Five anchors hold the lower edges of a bench instrument's shell and rear panel to its deck: three along the rear panel, one at each side. One design must serve all.

Datum: deck surface, where it meets the wall's inner face, at the middle of the anchor.

- Deck: two 4.5 mm holes, 20 mm apart and 6 mm in from the wall, for M4 screws that reach 10 mm above the deck.
- Wall: one M4 screw, level, 9 mm above the deck and midway between the deck holes. It enters by 6.5 mm at the rear panel and 8 mm at the sides.
- Load: 60 N on each side anchor, when the instrument (up to 12 kg) is lifted by its shell.
- The mains inlet's body begins 17 mm above the deck over one rear place.
- A deck drain begins 18.7 mm from each side anchor's middle.
- 1,500 a year.

Each anchor turns a level screw into two upright ones. A plain block of aluminium flat bar, 12 x 30 x 15 mm, can do that with three M4 threads and no milling.

All three threads go right through, and the deck holes lie in the middle of the 12 mm depth. The block therefore fits either way round, and the same piece serves the rear and both sides. At 1,500 a year that saves sorting. Only top and bottom can still be confused: upside down, the level thread stands 15 - 9 = 6 mm above the deck, 3 mm too low for the wall's screw. The block must go in with that thread nearer the top.

The level thread passes between the upright ones with 6 mm of metal on each side, so the screws can't meet. Above it 4 mm remain, and the 15 mm height stays 2 mm under the mains inlet. Half the length is 15 mm, which leaves the drain open.

Load is no concern: 60 N on 8 mm of an M4 screw presses the thread with 60 / (4 x 8) = 1.9 MPa.

The model, in build123d:

```python
"""Fixing block. The origin is the middle of its underside, 6 mm in from the brief's datum; either x face can lie against the wall."""

from build123d import *

FIXING = (12, 30, 15)
FIXING_Z = 9
FIXING_PITCH = 20
CUT = Mode.SUBTRACT
UP, DOWN = (Align.CENTER, Align.CENTER, Align.MIN), (Align.CENTER, Align.CENTER, Align.MAX)
WAY = {"+X": (1, 0, 0), "-X": (-1, 0, 0), "+Y": (0, 1, 0), "-Y": (0, -1, 0), "+Z": (0, 0, 1), "-Z": (0, 0, -1)}


def on(face, level, points=((0, 0),)):
    """Places on a face that looks that way; points give the other two coordinates in x, y, z order."""
    k = "XYZ".index(face[1])
    return [Plane((*p[:k], level, *p[k:]), (0, 1, 0) if k == 0 else (1, 0, 0), WAY[face]).location for p in points]


def holes(places, d, depth):
    with Locations(*places):
        Cylinder(d / 2, depth, align=DOWN, mode=CUT)


with BuildPart() as p:
    Box(*FIXING, align=UP)
    holes(on("-Z", 0, [(0, s * FIXING_PITCH / 2) for s in (-1, 1)]), 4, FIXING[2])
    holes(on("+X", FIXING[0] / 2, [(0, FIXING_Z)]), 4, FIXING[0])

result = p.part
```
